This part closes the top of a 22 mm air-driven needle valve and holds the screw that limits the needle's lift. Heights count from the body's top face. The body has an M14 x 1 thread and, above it, a 14.8 mm recess 2 deep for a 12 x 1.5 O-ring. A return spring pushes up with 25 to 31 N through a 9 mm washer that must sit 7.5 mm down. The stroke screw is M5 x 0.5 with a plain 4 mm nose, sealed by a 4 x 1.5 O-ring; its 10 mm head has ten ticks that need something to be read against, and an 8 mm nut locks it. Air reaches 0.6 MPa. With four valves to a machine, we need 240 a year.

Two leaks have to be stopped, one round the cap and one along the stroke screw. I turn the cap from 6061-T6, spigot and seal room first, and anodise it black.

The M14 x 1 spigot is 7.5 long, so its end is the washer's seat. A 12.4 mm neck under the crown holds the body's O-ring. The screw's O-ring sits in a 6.5 x 2 recess in the spigot's end, and the spring's washer closes that recess, so no extra retainer is needed.

The M5 x 0.5 thread runs 7.3 mm down from the top, and the hole narrows to 4.1 mm for the plain nose. The crown is 3 mm thick with flats 18 across for a spanner. One engraved line from 6 to 9 mm radius lies just outside the screw's head, where its ticks can be read.

The part in build123d (millimetres):

```python
"""Valve cap."""

from build123d import *

UP, DOWN = (0, 0, 1), (0, 0, -1)
ABOVE = (Align.CENTER, Align.CENTER, Align.MIN)
BELOW = (Align.CENTER, Align.CENTER, Align.MAX)
BOTH = (-1, 1)
PITCH = {2: 0.4, 3: 0.5, 4: 0.7, 5: 0.8, 6: 1, 8: 1.25, 10: 1.5, 12: 1.75}
VALVE_D = 22
SEAL_D = 6.5
SEAL_ROOM = 2
NEEDLE_D = 4
NEEDLE_WAY = NEEDLE_D + 0.1
CAP_THREAD = 14
CAP_SPIGOT = 7.5
CAP_T = 3
CAP_NECK_D = 12.4
CAP_FLATS = 18
STROKE_THREAD = 5
STROKE_PITCH = 0.5
STROKE_TAP = 7.3
CAP_MARK = (1, 6, 9)
TICK_W = 0.5
TICK = 0.2


def at(point, way=UP, x=None):
    """The place at a point with its z along way."""
    return Plane(point, x_dir=x, z_dir=way).location


def on(way, *points):
    """Places on a face that looks along way."""
    return Locations(*[at(p, way) for p in points])


def section(*corners):
    """Half section of a turned piece, from corners (diameter, z) or (diameter, z, chamfer)."""
    spots, points = [Vector(c[0] / 2, c[1]) for c in corners], []
    for k, corner in enumerate(corners):
        here, near = spots[k], (spots[k - 1], spots[(k + 1) % len(spots)])
        points += [here + (p - here).normalized() * corner[2] for p in near] if len(corner) > 2 else [here]
    return Plane.XZ * Face(Wire.make_polygon(points))


def core(d, pitch=None):
    """Tap drill."""
    return round(d - (pitch or PITCH[d]) + 0.001, 1)


def hole(d, depth):
    Cylinder(d / 2, depth, align=BELOW, mode=Mode.SUBTRACT)


def flats(across, z0, z1, sides=BOTH):
    """Spanner or set-screw flats that face along y."""
    with Locations(*[(0, j * (across / 2 + 5), z0) for j in sides]):
        Box(30, 10, z1 - z0, align=ABOVE, mode=Mode.SUBTRACT)


def ticks(count, inner, outer, z):
    """Radial V grooves in a face that looks up."""
    with BuildSketch(Plane.XY.offset(z), mode=Mode.PRIVATE) as lines:
        with PolarLocations((inner + outer) / 2, count):
            SlotCenterToCenter(outer - inner, TICK_W)
    extrude(lines.sketch, amount=-TICK, taper=45, mode=Mode.SUBTRACT)


with BuildPart() as cap:
    revolve(section((NEEDLE_WAY, -CAP_SPIGOT), (CAP_THREAD, -CAP_SPIGOT, 0.6), (CAP_THREAD, -SEAL_ROOM), (CAP_NECK_D, -SEAL_ROOM), (CAP_NECK_D, 0),
                    (VALVE_D, 0), (VALVE_D, CAP_T, 1), (NEEDLE_WAY, CAP_T)), Axis.Z)
    with on(UP, (0, 0, CAP_T)):
        hole(STROKE_THREAD, STROKE_TAP)
        hole(core(STROKE_THREAD, STROKE_PITCH), STROKE_TAP + STROKE_PITCH)
    with on(DOWN, (0, 0, -CAP_SPIGOT)):  # O-ring on the stroke screw's plain nose
        hole(SEAL_D, SEAL_ROOM)
    flats(CAP_FLATS, 0, CAP_T)
    ticks(*CAP_MARK, CAP_T)

result = cap.part
```
